A robot's main beam, a steel tube 400 mm wide and 240 high with 8 mm walls, leaves its pedestal and runs 4.7 m further to the side. This part is one of two upright sides of a stiffening box beneath the tube.

- Datum: the corner where the tube's underside meets the pedestal's end wall.
- It joins the underside for 2,575 mm, and the end wall over at most 450 mm of depth.
- A floor and an end plate join the two sides into a closed box.
- Worst case, with the far props slack: 8.3 kN on the beam 3,875 mm out, and the weight of the beam itself with its rails, racks and this box, about 1.6 kN per metre.
- Lifting slings pass round the tube and through the box, right under the tube: one space 160 x 50 mm centred at 1,600 mm, one 90 x 50 mm centred at 2,230 mm.
- 60 a year; painted indoor steelwork.

The bending moment is largest at the pedestal, 8.3 x 3.875 + 1.6 x 4.7² / 2 = 50 kN m, and falls steadily outwards. A tapered plate follows it: 400 mm deep at the root and 190 at the tip.

At 6 mm thick, the two sides alone would see 50e6 / (2 x 6 x 400² / 6) = 156 MPa at the root, without counting the tube above them. S235 carries that and welds easily to the tube.

The slings have to bear on the tube, so the pockets open into the upper edge: 175 and 105 mm long, 60 deep, with 5 mm radii in their inner corners. Under them 202 and 154 mm of plate remain. There the tube could carry the moment alone: (8,300 x 2,360 + 1.6 x 3,185² / 2) / 843,000 = 33 MPa.

Laser cutting gives the taper and the pockets in one pass from flat sheet, with straight edges ready for welding. The same blank serves both sides of the box, so there is no left and right.

CAD program (build123d, mm):

```python
"""Web side."""

from build123d import *

WEB_L = 2575
WEB_T = 6
WEB_ROOT = 400
WEB_TIP = 190
WEB_POCKETS, POCKET_H = [(1515, 1690), (2175, 2280)], 60  # for the lifting slings
X, Y, Z = Vector(1, 0, 0), Vector(0, 1, 0), Vector(0, 0, 1)
CUT = Mode.SUBTRACT


def outline(*corners):
    """A sketch through corners (u, v) or (u, v, radius)."""
    with BuildSketch() as sketch:
        Polygon(*[corner[:2] for corner in corners], align=None)
        for corner in corners:
            if len(corner) > 2 and corner[2]:
                fillet(sketch.vertices().sort_by_distance((*corner[:2], 0))[0], corner[2])
    return sketch.sketch


def prism(axis, sketch, start, end, mode=Mode.ADD):
    """Extrudes a sketch along an axis. Its u, v are y, z along "x"; x, z along "y"; x, y along "z"."""
    plane, way = {"x": (Plane.YZ, X), "y": (Plane.XZ, Y), "z": (Plane.XY, Z)}[axis]
    extrude(Pos(way * min(start, end)) * (plane * sketch), amount=abs(end - start), dir=way, mode=mode)


with BuildPart() as p:
    prism("x", outline((0, 0), (0, -WEB_ROOT), (WEB_L, -WEB_TIP), (WEB_L, 0)), 0, WEB_T)
    for start, end in WEB_POCKETS:
        prism("x", outline((start, 0), (start, -POCKET_H, 5), (end, -POCKET_H, 5), (end, 0)), 0, WEB_T, CUT)

result = p.part
```
